At the top of a robot's leg a shell is wanted over the front of the hip's roll joint and the yaw drive below it. Measure from the centre of the roll drive's output face, which looks forward. The leg's frame is screwed to that face; its front lies 6 mm ahead, with 3.4 mm holes, open from behind, at 30 mm to either side and 33 mm down. A cable leaves on the axis and loops downward, up to 15 mm ahead. The yaw drive is 65 mm across and upright, with its axis 34 mm behind the datum, and the frame round it is 73 mm wide. The thigh turns just below, from 105 mm down. The hip bracket, which starts 3 mm behind the datum, stands still while leg and shell roll from 60° inward to 100° outward. A back cover closes the lower part. The frame is the same for both legs: 6,000 shells a year, outdoors, with falls.

What shapes this shell is the roll joint: the shell swings past a bracket that stands still. I let its rim follow a slanting line. At the hem it lies well behind the output face, where it meets the back cover; from about the roll axis upward it runs ahead of the bracket. The upper part is therefore a shallow shield with a domed top that can roll through the whole travel.

It is moulded in PC-ABS, 2 mm thick, and drawn forward. It is 90 mm wide, 180 high, and at most stands 29 mm ahead of the output face. Over the lower end of the cable loop, some 40 mm down, it stands about 26 mm ahead; less the wall's 2 and the loop's 15, that leaves some 9 mm of air. The hem ends about 1 mm above the thigh.

Two 6 mm bosses reach back to the frame, and 2.9 mm screws driven from behind cut into them, so the front stays plain. The shape is symmetrical, so one tool serves both legs.

CAD program (build123d, mm):

```python
"""Haunch front. The origin is on the roll axis, 41 behind the output face that the brief measures from; x is the robot's left, y its back and z up."""

import math
from bisect import bisect
from functools import cache
from itertools import accumulate
from typing import Callable, NamedTuple
from build123d import *

CUT = Mode.SUBTRACT
FRONT, BACK = -1, 1
Y = Vector(0, 1, 0)
Z = Vector(0, 0, 1)


def sin(degrees):
    return math.sin(math.radians(degrees))


def cos(degrees):
    return math.cos(math.radians(degrees))


def tan(degrees):
    return math.tan(math.radians(degrees))


HIP_YAW = Vector(0, -7, -105)


def sided(point, s):
    x, y, z = point
    return Vector(s * x, y, z)


WALL = 2  # of the moulded covers
COVER_DRAFT, END_DRAFT = 1.5, 0.8
WALL_FILLET = WALL / 2  # in the corner where two walls meet
UPRIGHT = Plane((0, 0, 0), x_dir=(0, 0, 1), z_dir=(0, 1, 0))  # rows: z, x from, x to, y from, y to


class Skin(NamedTuple):
    """A sculpted body. A row is (along, width from, width to, depth from, depth to, fullness, widest line); fullness 2 is an ellipse, 6 nearly square.
    An end is (length, kind): a "dome", a "barrel" about the width, an "arch" about the depth, or "flat" with a round edge; without one it is open."""
    rows: tuple
    start: tuple = None
    end: tuple = None
    at: Plane = UPRIGHT
    draft: float = COVER_DRAFT
    sections: int = 20


HAUNCH = Skin(((-104, -40, 40, -62, 31, (5.8, 3), -7), (-80, -41.5, 41.5, -64, 31, (4.2, 3), -8), (-46, -43.5, 43.5, -67, 31, 3, -24), (-12, -45, 45, -69, 20, 2.6, -40),
               (26, -44.5, 44.5, -70, 0, 2.5, -49), (76, -42, 42, -70, -20, 2.5, -53)), end=(44, "dome"), sections=24)


def half_section(x, y0, y1, high, fullness, mid, slope):
    """Half an outline, from the widest line over the crown and back, leaning in by the draft."""
    y, half = (y0 + y1) / 2, (y1 - y0) / 2
    lean = min(slope * abs(high), 0.6 * half)
    rises = [sin(a) ** (2 / fullness) if 0 < a < 180 else 0 for a in range(181)]
    fine = [(y + (half - lean * r) * math.copysign(abs(cos(a)) ** (2 / fullness), cos(a)), mid + high * r) for a, r in enumerate(rises)]
    run = [0, *accumulate(map(math.dist, fine, fine[1:]))]
    spots = [(bisect(run, run[-1] * k / 12) - 1, run[-1] * k / 12) for k in range(1, 12)]
    between = [[p + (q - p) * (s - run[i]) / (run[i + 1] - run[i]) for p, q in zip(fine[i], fine[i + 1])] for i, s in spots]
    ways = [Vector(0, -lean, way * high).normalized() * (run[-1] / 12) for way in (1, -1)]
    return Edge.make_spline([Vector(x, *p) for p in (fine[0], *between, fine[-1])], ways, parameters=list(range(13)), scale=False)


def outline_at(row, slope, half):
    x, y0, y1, z0, z1, below, above, mid = row
    arcs = [half_section(x, y0, y1, z - mid, n, mid, slope) for way, z, n in ((1, z1, above), (-1, z0, below)) if half != -way]
    return Wire(arcs + [Edge.make_line((x, y0, mid), (x, y1, mid))] * abs(half))


def closing(row, length, kind):
    """The rows of a closed end."""
    x, y0, y1, z0, z1, below, above, mid = row
    y, rows = (y0 + y1) / 2, []
    for f in (0.12, 0.2, 0.3, 0.4, 0.5, 0.6, 0.7, 0.8, 0.87, 0.93, 0.97, 0.99, 1):
        fy, fz = {"dome": (f, f), "barrel": (1, f), "arch": (f, 1 - (1 - f) ** 4 * 1.3), "flat": (1, 1)}[kind]
        edge = abs(length) * (1 - f) * (kind == "flat")
        rows.append((x + length * (1 - math.sqrt(1 - f * f)), y + (y0 - y) * fy + edge, y + (y1 - y) * fy - edge,
                     mid + (z0 - mid) * fz + edge, mid + (z1 - mid) * fz - edge, below, above, mid))
    return rows


def evenly(rows, count):
    """Rows at even steps, on curves that pass through the given ones and never overshoot them."""
    steps = [math.hypot(b[0] - a[0], max(abs(v - u) for u, v in zip(a[1:5], b[1:5]))) for a, b in zip(rows, rows[1:])]
    rates = [[(v - u) / h for u, v in zip(a, b)] for a, b, h in zip(rows, rows[1:], steps)]
    slopes = [rates[0], *([2 * p * q / (p + q) if p * q > 0 else 0 for p, q in zip(a, b)] for a, b in zip(rates, rates[1:])), rates[-1]]
    out = []
    for i in range(count):
        s, k = i * sum(steps) / (count - 1), 0
        while k < len(steps) - 1 and s > steps[k]:
            s, k = s - steps[k], k + 1
        t, h = s / steps[k], steps[k]
        out.append([(1 + 2 * t) * (1 - t) ** 2 * a + t * (1 - t) ** 2 * h * p + t * t * (3 - 2 * t) * b + t * t * (t - 1) * h * q
                    for a, b, p, q in zip(rows[k], rows[k + 1], slopes[k], slopes[k + 1])])
    return out


def laid(skin, wall=0):
    """All sections of a skin, or of the room inside that wall, which runs 1 past an open end."""
    rows = [(*r[:5], *(r[5] if isinstance(r[5], tuple) else (r[5], r[5])), r[6]) for r in skin.rows]
    near = [(rows[max(k - 1, 0)], rows[min(k + 1, len(rows) - 1)]) for k in range(len(rows))]
    rows = [(r[0], *(r[i] - (-1) ** i * wall * math.hypot(1, (b[i] - a[i]) / (b[0] - a[0])) for i in range(1, 5)), *r[5:]) for r, (a, b) in zip(rows, near)]
    for way, end in ((1, skin.start), (-1, skin.end)):
        first, *rest = rows[::way]
        first = (first[0] + way * (wall if end else -bool(wall)), *first[1:])
        rows = ((closing(first, way * (end[0] - wall), end[1]) if end else [first]) + rest)[::way]
    return evenly(rows, skin.sections)


def body(skin, half=0, wall=0):
    """The skin as a solid, or the room inside a wall. half: only what lies on that side of the widest line; a room reaches past it."""
    rows = [(*r[:7], r[7] - half * wall / 2) for r in laid(skin, wall)]
    near = [(rows[max(k - 1, 0)], rows[min(k + 1, len(rows) - 1)]) for k in range(len(rows))]
    steep = [min(math.hypot(1, max(abs(b[1] - a[1]), abs(b[2] - a[2])) / (b[0] - a[0])), 4) for a, b in near]
    lean = half * END_DRAFT * ("flat" in (skin.end or ()))
    return Solid.make_loft([skin.at * outline_at(row, tan(skin.draft) * k, half).rotate(Axis((row[0], 0, row[7]), Y), lean * (1 - 2 * i / (len(rows) - 1)))
                            for i, (row, k) in enumerate(zip(rows, steep))])


CLEAR = {2: 2.4, 2.5: 2.9, 3: 3.4, 4: 4.5, 5: 5.5}


def facing(point, way, across=None):
    """A place whose z points that way."""
    return Plane(Vector(point), x_dir=across, z_dir=Vector(way)).location


def turned(profile):
    """A solid of revolution about z through (radius, z) points."""
    points = [p for p, q in zip(profile, [*profile[1:], profile[0]]) if math.dist(p, q) > 1e-6]
    return Solid.revolve(Face(Wire.make_polygon([(r, 0, z) for r, z in points])), 360, Axis.Z)


RING_WEB = 1.05
GEAR_GAP = 0.15
CAGE_T = 1
OUTPUT_SHARE = 0.545
LIP = 1.5  # in front of the output bearing
BEARING_W = 8
BEARING_NIP = 0.15  # its seat is so much shorter, and the ring gear clamps the outer ring even at its least width, 0.12 under
PLATE_T = 2.5
PLATE_DISH = 1.3
PLATE_LIP = 0.6
ROTOR_BEARING = (15, 21, 4)  # 6702
SHAFT_COLLAR = 0.8
SENSOR_T, SENSOR_GAP = 0.9, 0.9  # nothing under the board is taller than the sensors
BOARD_T = 1.2
BOARD_ROOM = 6.3
SHIELD_COLLAR = 6.4


class Drive(NamedTuple):
    name: str
    d: float
    face: float  # the housing's mounting face
    spigot: float
    flange: float
    seal: float
    bearing: tuple
    gear_w: float
    module: float
    stator: tuple  # outside, bore, stack, length over the windings
    rotor_bore: float
    mount: tuple  # each screw circle: size, radius, length
    output: tuple
    hub: tuple
    gear: tuple
    pins: tuple  # diameter, radius
    rear_r: float  # radius of the screws in the tail
    radial: tuple  # angles of the screws round the end shield
    motor: tuple  # N m rated, N m peak, rpm
    ring: float  # thickness of the frame's ring that the housing is screwed to
    disc: float  # and of the frame's disc that is screwed to the output
    flush: bool = True  # that disc's screws are countersunk
    pad: float = 0  # it is so much thicker, except under its two screws toward -x

    @property
    def bearing_front(self):
        return self.face - LIP

    @property
    def gear_front(self):
        return self.bearing_front - BEARING_W

    @property
    def gear_back(self):
        return self.gear_front - self.gear_w

    @property
    def shoulder(self):
        """The housing's, behind the output bearing's seat."""
        return self.gear_front + BEARING_NIP

    @property
    def teeth_front(self):
        return self.gear_front - RING_WEB - GEAR_GAP - CAGE_T

    @property
    def teeth_back(self):
        return self.gear_back - PLATE_DISH + 0.1

    @property
    def well(self):
        """The floor of the bearing plate's dish."""
        return self.teeth_back - CAGE_T - GEAR_GAP

    @property
    def shaft_tip(self):
        return self.well - 0.3

    @property
    def drum(self):
        """From the collar that the rotor stops on, to the other end of its seat."""
        return self.rotor_bearings[0] - 0.5 - SHAFT_COLLAR, self.rotor_bearings[1] + ROTOR_BEARING[2] + 0.6

    @property
    def motor_front(self):
        return self.gear_back - PLATE_T - 0.5

    @property
    def motor_back(self):
        return self.motor_front - self.stator[3]

    @property
    def stack_front(self):
        return self.motor_front - (self.stator[3] - self.stator[2]) / 2

    @property
    def magnets(self):
        return self.ledge + SENSOR_T + SENSOR_GAP

    @property
    def ledge(self):
        return self.motor_back - 5.5

    @property
    def end(self):
        return self.ledge - BOARD_T - BOARD_ROOM

    @property
    def edge(self):
        """The housing's rear edge, which the end shield's collar stops on."""
        return self.end + SHIELD_COLLAR

    @property
    def gear_d(self):
        return self.stator[0] - 2

    @property
    def step(self):
        """Where the planets' two steps meet."""
        return self.teeth_front - OUTPUT_SHARE * (self.teeth_front - self.teeth_back)

    @property
    def rotor_bearings(self):
        """The back faces of the two rotor bearings."""
        return self.well - PLATE_LIP - ROTOR_BEARING[2], self.motor_back + 4.2


LARGE = Drive("Large", 65, -7.5, 45, 35, 42, (30, 46), 11, 0.75, (60, 43, 15, 22), 33, (4, 27.5, 10), (4, 12, 12), (3, 8, 12), (3, 26, 20), (4, 11),
              27.5, (30, 150, 270), (0.75, 2.25, 5500), 4.5, 5)
THICK_DISC = LARGE._replace(disc=6)
HIP_ROLL_Y = -41


def corners(blank, *points, sides=(1,)):
    """The inside corners that have their middles at those points."""
    edges = blank.edges()
    return [min(edges, key=lambda edge: (edge @ 0.5 - sided(p, s)).length) for s in sides for p in points if s > 0 or p[0]]


def cone(tip, way, d, length, draft):
    """That diameter at the tip, and growing along the way."""
    return Solid.make_cone(d / 2, d / 2 + length * tan(draft), length, Plane(Vector(tip), z_dir=way))


def ring_r(g):
    return g.d / 2 + 1.5


HAUNCH_TIES = ((30, -33), (-30, -33))
HAUNCH_REAR = Vector(0, HIP_YAW.Y + ring_r(LARGE), HIP_YAW.Z + 5.3)
BOSS_D, PILOT_D, BOSS_DRAFT = 6, 2.45, 0.56  # for 2.9 screws that form their own thread
WELL_WALL = 1.4
WELL_DRAFT = 0.6
THIN_FLOOR = 1.5  # of a shallow well, whose screw goes into metal
SEAM = 0.1  # the back half stands off the front half


class Moulding(NamedTuple):
    form: Callable  # the outer body for a wall of 0, else the room inside that wall
    pull: Vector
    parting: object  # a skin's widest line, or a point of a flat parting
    bosses: tuple = ()  # their tips
    ducts: tuple = ()  # (mouth, bore)
    wells: tuple = ()  # (seat on the frame, screw size, floor)
    studs: tuple = ()  # (seat on the frame, length, diameter of the boss)
    notches: tuple = ()  # open to the rim
    trims: tuple = ()  # open to the crown
    windows: tuple = ()  # through, along the pull
    grooves: tuple = ()  # seams in the outer face
    bound: Callable = None  # what bosses and wells end in, if they pass the rim


def beyond(point, normal):
    return facing(point, normal) * Solid.make_box(800, 800, 400, Plane((-400, -400, 0)))


def cut_off(z, way, pull, mid=0, draft=END_DRAFT):
    """Ends a half at that height, with draft."""
    return beyond(Z * z + pull * mid, Z * way + pull * tan(draft))


def blended(solid, *points, radius=WALL_FILLET):
    """Rounds the corners that have their middles at those points, and all that run on smoothly from them."""
    with BuildPart() as blend:
        add(solid)
        fillet(corners(blend, *points), radius)
    return blend.solid()


def skin_half(skin, half, facets=(), more=None, ends=(), trims=(), coves=(), **features):
    """One half of a skin. A facet (point, normal) flattens it; ends names the open ones that get draft, -1 for the lower; a cove (point, radius) rounds an inside corner."""
    pull = skin.at.z_dir * half
    trims = [*trims, *(cut_off(skin.rows[::-way][0][0] - way * 0.1, way, pull, half * skin.rows[::-way][0][6]) for way in ends)]

    def form(wall):
        solid = Pos(pull * (SEAM * (half == BACK))) * body(skin, half, wall)
        for point, normal in facets:
            solid -= beyond(Vector(point) - normal * wall, normal + pull * tan(1))
        for point, radius in coves if wall == WALL else ():
            solid = blended(solid, point, radius=radius)
        return solid + more(wall) if more else solid

    return Moulding(form, pull, skin, bound=lambda: body(skin, 0, WALL / 2) - [beyond(Vector(p) - n * (WALL / 2), n) for p, n in facets], trims=trims, **features)


def well_cone(seat, size, floor, pull, wall):
    """A screw's well: its outside for a wall of 0, its inside for 1."""
    return cone(seat + pull * (floor * wall), pull, 2 * size + 0.4 + 2 * WELL_WALL * (1 - wall), 120, WELL_DRAFT)


def pin(start, way, d, length):
    return Solid.make_cylinder(d / 2, length, Plane(Vector(start), z_dir=way))


def stud(seat, length, size, pull):
    """A sleeve round a boss of the frame, thickest at half its length."""
    r = size / 2 + 1.9
    return facing(seat, pull) * turned([(0, 0), (r, 0), (r + length / 2 * tan(1), length / 2), (r, length), (0, length)])


def stud_hole(seat, length, size, pull):
    return cone(seat + pull * (length + 1), -pull, size + 0.3, length + 2, END_DRAFT)


@cache
def haunch_cover(half):
    if half == FRONT:
        return skin_half(HAUNCH, half, ends=[-1], bosses=[Vector(x, HIP_ROLL_Y - THICK_DISC.disc, z) for x, z in HAUNCH_TIES])
    return skin_half(HAUNCH, half, ends=[-1], wells=[(HAUNCH_REAR, 2.5, THIN_FLOOR)], trims=[cut_off(-57, 1, Y)])


m = haunch_cover(FRONT)

with BuildPart() as cover:
    add(m.form(0))
    add(m.form(WALL), mode=CUT)
    columns = [cone(tip, m.pull, BOSS_D, 50, BOSS_DRAFT) - cone(tip, m.pull, PILOT_D, 50, -BOSS_DRAFT) for tip in m.bosses] + [well_cone(*well, m.pull, 0) for well in m.wells]
    if columns:
        bound = m.bound() if m.bound else m.form(WALL / 2)
        for mouth, bore in m.ducts:
            add((cone(mouth, m.pull, bore + 2 * WELL_WALL, 50, WELL_DRAFT) - cone(mouth, m.pull, bore, 50, -WELL_DRAFT)) & bound)
            fillet([edge for edge in cover.edges(Select.NEW) if (edge @ 0.5 - mouth).cross(m.pull).length > bore / 2], WELL_WALL / 2)
        add([column & bound for column in columns])
    for row in m.studs:
        add(stud(*row, m.pull))
    cuts = [*(well_cone(*well, m.pull, 1) for well in m.wells),
            *(pin(seat - m.pull, m.pull, CLEAR[size], floor + 2) for seat, size, floor in m.wells),
            *(stud_hole(*row, m.pull) for row in m.studs), *m.windows]
    for shapes in filter(None, [cuts, *([notch] for notch in (*m.grooves, *m.notches, *m.trims))]):
        add(shapes, mode=CUT)

result = cover.part
```
